The battery hatch of a camera drone is a shallow painted dome, 322 mm across, that is turned 6 degrees by hand and then lifted off; it needs a hold for the fingertips at two places near its rear edge, 400 pieces a year. With radii from the dome's axis and heights from one level plane, the outer skin falls in a smooth curve from 91.5 mm at radius 110 to 71.5 mm at the edge, radius 161, and nothing may stand out past that edge. Allow 20 N from the fingers on each piece, upward or sideways, outdoors in sun and light rain.

Fingers come from the hatch's edge, so the grip is a lip that opens outward. It is 32 mm wide and overhangs by 5 mm. The gap under it grows from about 2.5 mm at the root to 6 mm at the tip, because the dome falls away.

The lip is 3.4 mm thick at its root: 20 N at 5 mm gives 1.6 MPa. Its top lies only about 1.5 mm above the skin at the inner end.

The underside copies the dome with 0.1 mm left for glue, over a patch of about 32 × 14 mm, so the hatch needs no holes that could leak. That curved seat and the undercut suit nylon powder, which needs neither tool nor draft at 400 a year. The piece is painted with the hatch. Its corners end at radius 157 mm, inside the edge.

The model, in build123d:

```python
"""Hatch grip."""

from functools import cache
from build123d import *

ARMS = 6
GLUE = 0.1
BODY = [(0, 108), (60, 103), (110, 91.5), (161, 71.5), (200, 45), (220, 21), (227, 0), (221, -21), (200, -42), (160, -63), (110, -76.5), (60, -83.5), (0, -86)]
BODY_LINE = Edge.make_spline([Vector(r, 0, z) for r, z in BODY], [Vector(1, 0, 0), Vector(-1, 0, 0)])


@cache
def saucer(inset):
    """The body of revolution, so far inside the outer skin."""
    line = BODY_LINE
    if inset:
        places = [k / 30 for k in range(31)]
        line = Edge.make_spline([line @ u + Vector((line % u).Z, 0, -(line % u).X) * inset for u in places], [Vector(1, 0, 0), Vector(-1, 0, 0)])
    half = Face(Wire([line, Edge.make_line(line @ 1, line @ 0)]))
    return Solid.revolve(half.rotate(Axis.Z, 180 / ARMS), 360, Axis.Z)


with BuildPart() as grip:
    with BuildSketch(Plane.YZ):
        Polygon((138, 70), (151, 70), (151, 79), (156, 80), (156, 82), (138, 83.5), align=None)
    extrude(amount=16, both=True)
    add(saucer(-GLUE), mode=Mode.SUBTRACT)

result = grip.part
```
